- Sliding face between a lid's steel latch plate and the hook that holds it. Each lid has two: 2,000 a year.
- Datum: the hook's middle across its width; y to the rear, from the middle of its contact line.
- The hook is stainless steel, 28 mm wide, with a flat tip 0.85 mm across. It presses down with 25 N.
- To release, it slides rearward off the edge under full load. It should hold for about 3 mm first.
- Friction goes straight into the force that the user's finger must give, so 0.1 or less is wanted, without grease.
- The plate below is 1.5 mm steel. Its flat runs from y = −4.3 to 2.65. Its outer end is 17 mm from the hook's middle.
- The top face must lie 1 mm above the plate.
- The lid can shift sideways by 0.3 mm.
- Some 7,500 openings; ethanol drips.

Low friction without grease points to PTFE. Plain PTFE would creep under a steel edge, so I take filled slideway liner, which is sold in strip with one side etched for bonding.

The pressure is modest while the hook rests: 25 N / (28 x 0.85 mm) = 1.05 MPa. As the hook slides off the edge, the contact narrows: with 0.1 mm left it is 25 N / (28 x 0.1 mm) = 9 MPa for a moment, so the pad's rear edge is where wear will show first.

The pad is 34 x 6 x 1 mm. It is 3 mm longer than the hook at each end, so the hook never runs off sideways. Its rear edge lies 0.1 mm inside the plate's edge: the steel supports it fully, and the hook drops off the liner and not off a steel lip. The front edge stays clear of the plate's bend.

It is cut flat to outline, with 1 mm corner radii that give peeling no sharp corner to start from. Glue holds it, as a screw head would stand in the hook's way. Wear over the 7,500 openings is still to be tested.

The part in CadQuery (millimetres):

```python
"""Striker pad. The origin is the middle of its underside, at y = -0.45 from the brief's datum."""

import cadquery as cq

HOOK_W = 28
LINER_W = 6
LINER_T = 1

liner = (
    cq.Workplane("XY")
    .box(HOOK_W + 6, LINER_W, LINER_T, centered=(True, True, False))
    .edges("|Z")
    .fillet(1)
)

result = liner
```
